A wafer washing station, an estimated 80 kg, is built on this deck and lowered from behind onto two frame rails, 623 mm apart inside, between posts 835 mm apart. From the spindle's axis (x right, y backward, mm), the rails have M6 threads at ±385, -205 and ±385, 468.5, and sockets for 12 mm dowels at ±355, 468.5; the deck carries the spindle housing (spigot 76, four M6 on a 94 circle), cylinder noses M22 x 1.5 at ±250, 0, an arm pivot at 272, 127 (three M6 on a 60 circle), and M8 pillars at ±62, 0 and 48 to each side of the pivot and of 0, 150. Pipes of 48.3 at ±67, -67, drains of 25 at 0, -74 and -200, 346, and four 8 mm hoses near 272, 405 pass through; a sealed chamber 720 wide stands on top, and 24 decks are needed yearly.

One plate has to locate spindle, arm and cylinders to each other, so I mill it from 6061 and anodise it. The chamber above is sealed, so the deck needn't be stainless; that would weigh about 67 kg instead of 23.

It is 800 x 719.5 x 15 mm, which leaves 17.5 mm to the post on each side. If all 800 N stood in the middle, it would sag 800 x 623³ / (48 x 69,000 x 225,000) = 0.26 mm, openings left aside. The 15 mm also give the cylinder noses ten turns of thread, so they need no nuts.

All threads go right through. The dowels sit at the rear edge, in view of whoever lowers the station. Pipes and front drain have 1.85 mm of room all round, so that the welded chamber drops in freely. A slot of 80 x 40 mm passes the hoses. Four M10 threads at x ±385 take eye bolts. An eye 45 mm across needs 22.5 mm to turn beside the chamber, whose walls stand 25 mm from the threads' axes; at x ±380 it would be 20 mm, and the eyes couldn't be screwed in. So they have 2.5 mm of room, and their 25 mm collars stay on the plate. An eye that ends up crosswise stands 7.5 mm over the plate's edge, still 10 mm clear of the post.

The part in CadQuery (millimetres):

```python
"""Module deck."""

import math
import cadquery as cq


def both(half, about=0):
    """The two places that lie half to each side."""
    return (about - half, about + half)


def grid(us, vs):
    return [(u, v) for u in us for v in vs]


def ring(circle, count, start=45):
    return [(circle / 2 * math.cos(a), circle / 2 * math.sin(a)) for a in (math.radians(start + 360 * k / count) for k in range(count))]


def shifted(points, du=0, dv=0):
    return [(u + du, v + dv) for u, v in points]


CLEAR = {3: 3.4, 4: 4.5, 5: 5.5, 6: 6.6, 8: 9, 10: 11, 12: 13.5, 16: 18}
SKIN = 1.5
NOSE_D = 22
MAIN_D = 1400
TUBE = 50
MID_Y, REAR_Y = (MAIN_D - TUBE) / 2, MAIN_D - SKIN - TUBE
DECK_T = 15
DECK_SCREWS = grid(both(385), (MID_Y + TUBE / 2, REAR_Y + TUBE / 2))
DECK_DOWELS = grid(both(355), [REAR_Y + TUBE / 2])
DOWEL_D = 12
STUB_D = 48.3
SPIN_Y = 905
DECK_W = 800
CHAMBER_Y = (MID_Y - SPIN_Y, 370)
FLOOR_DRAIN_AT = (-200, 346)
EXHAUST_AT = ring(190, 4)[2:]
DRAIN_AT = [(0, -74)]
DRAIN_D = 25
COVER_RODS = grid(both(250), [0])
QUILL_D = 76
QUILL_BOLTS = ring(94, 4)
SPIN_BELT_SPAN = 150
PILLARS = grid(both(48), [0])
BRIDGE_POSTS = grid(both(62), [0])
ARM_L = 300
ARM_BEARING = 25
[ARM_PIVOT] = ring(2 * ARM_L, 1, ARM_BEARING)
ARM_SEAT_BORE = 28
ARM_TOWER_SCREWS = ring(60, 3, 90)
HOSE_SLOT_Y = (385, 425)
CENTRE = [(0, 0)]

ARM_FOOT_SCREWS = shifted(ARM_TOWER_SCREWS, *ARM_PIVOT)
SPIN_MOTOR_AT = (0, SPIN_BELT_SPAN)
PILLAR_TAPS = [place for motor in (SPIN_MOTOR_AT, ARM_PIVOT) for place in shifted(PILLARS, *motor)] + BRIDGE_POSTS


def floor_passages(body, play):
    """Holes for the two pipes and the front drain, wider than these by play."""
    return (
        body
        .pushPoints(EXHAUST_AT).hole(STUB_D + play)
        .pushPoints(DRAIN_AT).hole(DRAIN_D + play)
    )


def make_module_deck():
    depth = REAR_Y + TUBE - 4 - SPIN_Y - CHAMBER_Y[0]
    deck = (
        cq.Workplane("XY")
        .box(DECK_W, depth, DECK_T, centered=(True, False, False))
        .translate((0, CHAMBER_Y[0], -DECK_T))
        .edges("|Z").fillet(6)
        .pushPoints(CENTRE).hole(QUILL_D)
    )
    deck = floor_passages(deck, 3.7)
    deck = (
        deck
        .pushPoints([FLOOR_DRAIN_AT]).hole(DRAIN_D + 7)
        .pushPoints([ARM_PIVOT]).hole(ARM_SEAT_BORE)
        .pushPoints(COVER_RODS).hole(NOSE_D)
        .pushPoints(PILLAR_TAPS).hole(8)
        .pushPoints(QUILL_BOLTS + ARM_FOOT_SCREWS).hole(6)
        .pushPoints(shifted(DECK_DOWELS, 0, -SPIN_Y)).hole(DOWEL_D)
        .pushPoints(shifted(DECK_SCREWS, 0, -SPIN_Y)).hole(CLEAR[6])
        .pushPoints(grid(both(DECK_W / 2 - 15), (-120, 300))).hole(10)  # for eye bolts, which turn clear of the chamber's walls
    )
    # for the arm's hoses
    hose_slot = (
        cq.Workplane("XY")
        .box(80, HOSE_SLOT_Y[1] - HOSE_SLOT_Y[0], 4 * DECK_T)
        .edges("|Z").fillet(15)
        .translate((ARM_PIVOT[0], sum(HOSE_SLOT_Y) / 2, 0))
    )
    return deck.cut(hose_slot)


result = make_module_deck()
```
